The electronics bay of a crop sprayer is reached through a window in its 2 mm top plate, 116 x 136 mm with 12 mm corners. A flat cover of 1 mm aluminium, 140 x 160 mm with 5 mm corners, closes it. Eight M3 screws hold the cover. Measured from the window's middle, they stand at the corners (±64.5, ±74.5) and halfway along each side. They run into clinch nuts in the plate, which are open to the bay.

Design what seals the joint. It must keep out falling spray and washing water without pressure, follow a thin cover that bows between its screws, and survive being opened for service. The cover may stand up to 2 mm off the plate. 120 a year.

A 1 mm cover with screws up to 74.5 mm apart can't press a hard seal evenly, so I use soft closed-cell EPDM foam; open cells would let water soak through. It is cut flat by laser, which needs no die for 120 a year.

The gasket is 2 mm thick and is squeezed by 0.6 mm, which leaves the cover 1.4 mm off the plate. That 30% takes up the bow between screws without much force. The foam is no firm stop, so each screw is turned 0.6 / 0.5 = 1.2 turns past the point where its head touches the cover.

It fills the whole 12 mm rim between the window and the cover's edge. The 3.4 mm screw holes lie 6.5 mm from the window, so 6.5 - 1.7 = 4.8 mm of foam remains inside each hole. That width doesn't stop water that creeps in along a screw: it can run down the thread and through the open nut into the bay. So the screws are set with medium thread locker, which fills the thread and is renewed each time the cover has been opened.

CAD program (CadQuery, mm):

```python
"""Bay gasket. The window's middle lies at x = -82, y = 0, and the top plate's upper face at z = 0."""

import cadquery as cq

CLEAR = {3: 3.4, 4: 4.5, 5: 5.5, 6: 6.6}
SERVICE_WINDOWS = [(-82, 0, 116, 136), (178, 0, 44, 100)]  # x, y, length and width of two windows in the top plate; the first is the electronics bay's
COVER_RIM = 12
COVER_SCREW_RIM = 6.5
GASKET_T = 2

BAY_X, BAY_L, BAY_W = SERVICE_WINDOWS[0][0], *SERVICE_WINDOWS[0][2:]
COVER_SCREWS = [(BAY_X + i * (BAY_L / 2 + COVER_SCREW_RIM), j * (BAY_W / 2 + COVER_SCREW_RIM)) for i in (-1, 0, 1) for j in (-1, 0, 1) if i or j]

window = (
    cq.Workplane("XY")
    .center(BAY_X, 0)
    .rect(BAY_L, BAY_W)
    .extrude(GASKET_T)
    .edges("|Z")
    .fillet(12)
)

gasket = (
    cq.Workplane("XY")
    .center(BAY_X, 0)
    .rect(BAY_L + 2 * COVER_RIM, BAY_W + 2 * COVER_RIM)
    .extrude(GASKET_T)
    .edges("|Z")
    .fillet(5)
    .cut(window)
    .faces(">Z")
    .workplane(origin=(0, 0, 0))
    .pushPoints(COVER_SCREWS)
    .hole(CLEAR[3])
)

result = gasket
```
